A gearbox hangs under the deck of a small indoor robot car, clamped between two identical hangers. Design the hanger. Each car has four, so 40,000 a year.

Measure down from the deck's top face. The deck is nominally 2 mm thick, but may be 0.6 mm thicker or thinner. The hanger drops in from above through an opening 8.3 mm wide and must not fall through. Away from the gearbox the opening runs on, to the deck's edge by the wheel and into a 10 mm wide window on the other side, so the upper bolt's head and nut clear the deck.

The gearbox is 22.5 mm high with flat sides, and is pushed up hard against the deck's underside. Two M3 bolts cross it and both hangers, on the opening's centre line, nominally 4.5 and 22 mm down. They carry lock nuts on one side and button heads on the other.

On the wheel side there are 5 mm between gearbox and tyre, including a 1.65 mm bolt head. A stalled motor pulls each hanger down with 7 N.

A flat T does the job: the stem passes the opening and the head rests on the deck. I cut it by laser from 2 mm extruded acrylic, which keeps its thickness within 0.2 mm and leaves over 1 mm between bolt head and tyre. Cast sheet may be 0.6 mm thicker and leave only 0.75 mm.

The stem is 8 mm wide. The 13 mm head bears 2.35 mm on each side of the opening and is 2.5 mm high. The stem's lower corners have a 3 mm radius, so it finds the opening easily.

Deck thickness moves the gearbox, so the bolt holes are upright slots, 3.4 mm wide with 0.8 mm of travel. With the bolts' own clearance that gives 0.6 mm either way. Clamping then holds the height. At 27 mm long, the stem keeps 2.9 mm below the lower slot.

Beside a slot 4.6 × 2 = 9.2 mm² remains, so 7 N gives under 1 MPa. The real risk is a pupil overtightening the bolts.

CAD program (CadQuery, mm):

```python
"""Motor tab."""

import cadquery as cq

SIDES = (1, -1)  # upper, lower slot
M3_CUT = 3.4
BOX_W = 22.5
BOLT_PITCH = 17.5
SHEET = 2
TAB_W = 8
TAB_HEAD_W = 13
TAB_HEAD_H = 2.5
TAB_L = 27
TAB_FLOAT = 0.8


def motor_tab():
    # T-shaped; y = 0 is the underside of its head
    head = cq.Workplane("XY").box(TAB_HEAD_W, TAB_HEAD_H, SHEET, centered=(True, False, False))
    stem = (
        cq.Workplane("XY")
        .box(TAB_W, TAB_L, SHEET, centered=(True, False, False))
        .translate((0, -TAB_L, 0))
    )
    tab = head.union(stem)
    tab = tab.edges("|Z").edges("<Y").fillet(3)
    tab = tab.edges("|Z").edges(">Y").fillet(1)
    slots = (
        cq.Workplane("XY")
        .pushPoints([(0, -SHEET - BOX_W / 2 + s * BOLT_PITCH / 2) for s in SIDES])
        .slot2D(TAB_FLOAT + M3_CUT, M3_CUT, 90)  # the gearbox is bolted up against a deck that is 0.6 thicker or thinner
        .extrude(SHEET)
    )
    return tab.cut(slots)


result = motor_tab()
```
